A circuit board sits right above a soft lithium cell, and its sharp solder tails must never touch the foil. Design the piece between them. Datum: the board's centre, in the plane on which your part rests.

That plane is formed by the rim of the cell's pocket, 31 x 38 mm inside with 1.6 mm walls and centred at (0, -4), and by four 8 mm posts at (±22.5, ±14) with M3 inserts. The board, 1.6 mm thick, has holes over the posts. M3x10 screws pass through board and your part and must enter the inserts by 5 mm. The tails stick out 1.4 mm under the board. A battery socket hangs 5 mm below it, from y = 24.5 outward. Foam tape under your part holds the cell down. Dry indoor use; five a year.

The screw sets the height. Of its 10 mm, 5 go into the insert and 1.6 through the board, so the board must stand 3.4 mm above the posts. Four spacers of 8 mm diameter do that, with 3.6 mm holes.

Between them lies a plate 1.2 mm thick. It leaves 2.2 mm under the board, so tails of 1.4 mm clear it by 0.8. The plate covers the whole pocket with its walls and reaches out to the four posts. It ends at y = 18, well short of the battery socket, which hangs lower than the plate.

Plate and spacers are one piece, so no loose washer can drop onto the cell. PLA insulates and prints well this thin. It is printed solid, with the spacers up, so the smooth first layer faces the cell and gives the foam tape a flat face to stick to.

The part in CadQuery (millimetres):

```python
"""Cell cover. It lies on the pocket and the posts, and its four spacers carry the board."""

import cadquery as cq

SCREW_HOLE = 3.6
SCREW_GRIP = 5
POST_D = 8
EEG_T = 1.6
EEG_HOLES = [(x * 22.5, y * 14) for x in (-1, 1) for y in (-1, 1)]
CELL_W = 30
CELL_L = 37
CELL_Y = -4
CELL_PLAY = 0.5
CELL_WALL = 1.6
CELL_POCKET = (CELL_W + 2 * CELL_PLAY, CELL_L + 2 * CELL_PLAY)
CELL_COVER_T = 1.2
EEG_SPACER_H = SCREW_GRIP - EEG_T

x, y = EEG_HOLES[-1]
pocket_cover = (
    cq.Workplane("XY")
    .box(*(size + 2 * CELL_WALL for size in CELL_POCKET), CELL_COVER_T, centered=(True, True, False))
    .edges("|Z")
    .fillet(CELL_WALL)
    .translate((0, CELL_Y, 0))
)
post_cover = (
    cq.Workplane("XY")
    .box(2 * x + POST_D, 2 * y + POST_D, CELL_COVER_T, centered=(True, True, False))
    .edges("|Z")
    .fillet(POST_D / 2)
)
spacers = cq.Workplane("XY").pushPoints(EEG_HOLES).circle(POST_D / 2).extrude(EEG_SPACER_H)
holes = cq.Workplane("XY").pushPoints(EEG_HOLES).circle(SCREW_HOLE / 2).extrude(EEG_SPACER_H)

result = post_cover.union(pocket_cover).union(spacers).cut(holes)
```
